The carrier holds a powered prosthetic thumb and swings with it through 95° between two pivots. Datum: swing axis z, with z 0 at the drive wheel; at zero swing the thumb points to −x.

- Lower pivot: a shaft 5.97 mm across with two flats 4.5 mm apart, z 4 to 10. It drives the carrier, without play. The wheel's hub ends at z 4. Below the wheel the shaft runs in a fixed bush, z −5.9 to −1.9.
- Upper pivot: a 3 mm pin on the axis, running in a bush 4 mm long whose lower face is at z 45.55.
- Thumb block: 15 mm wide, rear face at x 3.5, top at z 41.5, the edge between these two rounded to 1.7 mm, lower edge at z 24.5, one M3 thread in its rear at z 37.3.
- A fixed motor, 10 mm across, lies along x with its axis at y 10.2, z 10.6, from x 0.5 on. The carrier's back turns towards it.
- Load: 35 N on the thumb's pad, along z at x −94 with the thumb straight, along −x at z 106 with it bent.
- 300 a year.

With the thumb straight, the load tips it about its pivots with 35 N × 94 mm = 3.3 N·m. Over the 51 mm between the bushes that is 64 N at each; with the thumb bent, the upper one sees about 75 N. A C-shaped bracket, open to the thumb, takes this: foot, back and upper arm milled from one piece of 7075-T6. The back is 8 mm wide below the block and 5 mm thick, but only 4.3 mm where it slants, and bends with about 65 MPa there.

The motor shapes the lower half. The foot is round, 4.5 mm in radius, so it turns past the motor. The back steps out to x 8.5 only at z 21, above it.

The shaft's flats enter a broached socket. Flats alone would leave play, so the foot is slit on the thumb's side and an M2 screw closes it.

The thumb block lies against the back and under the arm, so its single M3 screw need not stop it from turning. The arm is 3.9 mm thick and holds the pressed-in pivot pin.

The part in OpenSCAD (millimetres):

```openscad
// Thumb carrier.

$fn = 96;
eps = 0.01;

TIGHT = 0.02;  // how much smaller a hole is than what is pressed into it
REAMER_ROOM = 0.6;  // drilled past a reamer
TAP_ROOM = 1.6;  // drilled past a tap, in pitches

BLOCK_W = 15;
THUMB_UP = 27.5;
PAD_X = 3.5;
CARRIER_BACK = 8.5;
CARRIER_FOOT = 4;
FOOT_H = 10.3;
ARM_FROM = 41.5;
ARM_TO = 45.4;
NECK_W = 8;
THUMB_SCREW_Y = -9.8;
SPIGOT_D = 6;
SPIGOT_FLAT = 2.25;
SPIGOT_TOP = 10;
SOCKET_TOP = SPIGOT_TOP + 0.2;

// the carrier's foot is slit on one side; its screw only takes up the play on the flats
CLAMP_X = -4.6;
CLAMP_Z = 7;
CLAMP_END = -6.8;
SLIT_W = 1.7;
SLIT_TOP = 13.3;

function xy(p) = [p[0], p[1]];
function unit(v) = v / norm(v);

// The arc of radius r that rounds corner p between its neighbours a and b.
function arc(a, p, b, r) =
    let (u = unit(a - p), v = unit(b - p),
         half = acos(u * v) / 2,
         centre = p + unit(u + v) * r / sin(half),
         start = p + u * r / tan(half) - centre,
         from = atan2(start[1], start[0]),
         sweep = (cross(u, v) < 0 ? 1 : -1) * (180 - 2 * half),
         n = ceil($fn * abs(sweep) / 360))
    [for (i = [0:n]) centre + r * [cos(from + sweep * i / n), sin(from + sweep * i / n)]];

// A closed outline through corners [u, v] or [u, v, radius].
module outline(corners) {
    n = len(corners);
    polygon([for (i = [0:n - 1])
        let (c = corners[i])
        each len(c) > 2
            ? arc(xy(corners[(i + n - 1) % n]), xy(c), xy(corners[(i + 1) % n]), c[2])
            : [c]]);
}

module slot(a, b, width) {
    hull()
        for (p = [a, b])
            translate(p) circle(d = width);
}

// Extrudes a sketch in (y, z).
module along_x(x0, x1) {
    translate([x0, 0, 0]) rotate([90, 0, 90]) linear_extrude(x1 - x0) children();
}

// Extrudes a sketch in (x, z).
module along_y(y0, y1) {
    translate([0, y1, 0]) rotate([90, 0, 0]) linear_extrude(y1 - y0) children();
}

module along_z(z0, z1) {
    translate([0, 0, z0]) linear_extrude(z1 - z0) children();
}

// A hole from the origin up along z, ending in the drill's point.
module bore(r, depth, core, deep, sink = 0) {
    mouth = sink > 0 ? sink / 2 : r;
    rotate_extrude()
        polygon([
            [0, -eps], [mouth, -eps],
            if (sink > 0) [mouth, 0],
            if (sink > 0) [r, mouth - r],
            [r, depth],
            if (deep > depth) [core, depth],
            if (deep > depth) [core, deep],
            [0, deep + 0.6 * core]
        ]);
}

module drilled(d, depth, sink = 0) {
    bore(d / 2, depth, d / 2, depth, sink);
}

module reamed(d, depth, sink = 0) {
    bore(d / 2, depth, d / 2 - 0.05, depth + REAMER_ROOM, sink);
}

module tapped(d, depth, pitch) {
    bore(d / 2, depth, (d - pitch) / 2, depth + TAP_ROOM * pitch);
}

module clamp_holes() {
    translate([CLAMP_X, -NECK_W / 2, CLAMP_Z]) rotate([-90, 0, 0])
        drilled(2.2, NECK_W / 2 - 0.5);
    translate([CLAMP_X, NECK_W / 2, CLAMP_Z]) rotate([90, 0, 0])
        tapped(2, NECK_W / 2 + 0.2, 0.4);
}

module carrier_holes() {
    // foot
    translate([0, 0, CARRIER_FOOT])
        drilled(2 * SPIGOT_FLAT, SPIGOT_TOP - CARRIER_FOOT + 1, 5.2);
    // arm
    translate([0, 0, ARM_TO]) rotate([180, 0, 0])
        reamed(3 - TIGHT, ARM_TO - ARM_FROM + 0.5, 3.5);
    // back
    translate([CARRIER_BACK, 0, THUMB_UP - THUMB_SCREW_Y]) rotate([0, -90, 0])
        drilled(3.2, 5, 6.8);
    clamp_holes();
}

// A round with flats on +Y and -Y.
module twin_flatted(radius, at) {
    intersection() {
        circle(radius);
        square([3 * radius, 2 * at], center = true);
    }
}

module body() {
    intersection() {
        along_y(-BLOCK_W / 2, BLOCK_W / 2)
            outline([
                [-4.5, CARRIER_FOOT], [4.5, CARRIER_FOOT], [4.5, 15.5, 3.3],
                [CARRIER_BACK, 21, 3], [CARRIER_BACK, ARM_TO, 1],
                [-4.5, ARM_TO], [-4.5, ARM_FROM], [PAD_X, ARM_FROM, 1.6],
                [PAD_X, 21.5, 3.3], [-4.5, 10.5, 1]
            ]);
        along_x(-5, 9)
            outline([
                [NECK_W / 2, 0], [NECK_W / 2, 24.5, 3.3], [BLOCK_W / 2, 28], [BLOCK_W / 2, 50],
                [-BLOCK_W / 2, 50], [-BLOCK_W / 2, 28], [-NECK_W / 2, 24.5, 3.3], [-NECK_W / 2, 0]
            ]);
    }
}

// The carrier before its socket is broached.
module carrier_blank() {
    difference() {
        union() {
            difference() {
                body();
                // round foot, which turns beside the swing motor
                along_z(CARRIER_FOOT - eps, CARRIER_FOOT + FOOT_H)
                    difference() {
                        translate([0, -6]) square([6, 12]);
                        circle(4.5);
                    }
            }
            // lugs for the clamp screw
            along_y(-NECK_W / 2, NECK_W / 2)
                outline([
                    [CLAMP_END, CARRIER_FOOT, 1], [0, CARRIER_FOOT],
                    [0, SPIGOT_TOP], [CLAMP_END, SPIGOT_TOP, 1]
                ]);
        }
        along_z(CARRIER_FOOT - eps, SLIT_TOP) slot([-9, 0], [-1, 0], SLIT_W);
        // round end of the arm
        along_z(ARM_FROM - 2, ARM_FROM + 5)
            difference() {
                translate([-6, -9]) square([PAD_X + 6, 18]);
                outline([
                    [PAD_X, BLOCK_W / 2], [-4.2, 3.5, 3.5],
                    [-4.2, -3.5, 3.5], [PAD_X, -BLOCK_W / 2]
                ]);
            }
        carrier_holes();
    }
}

difference() {
    carrier_blank();
    along_z(CARRIER_FOOT - eps, SOCKET_TOP) twin_flatted(SPIGOT_D / 2, SPIGOT_FLAT + 0.01);
}
```
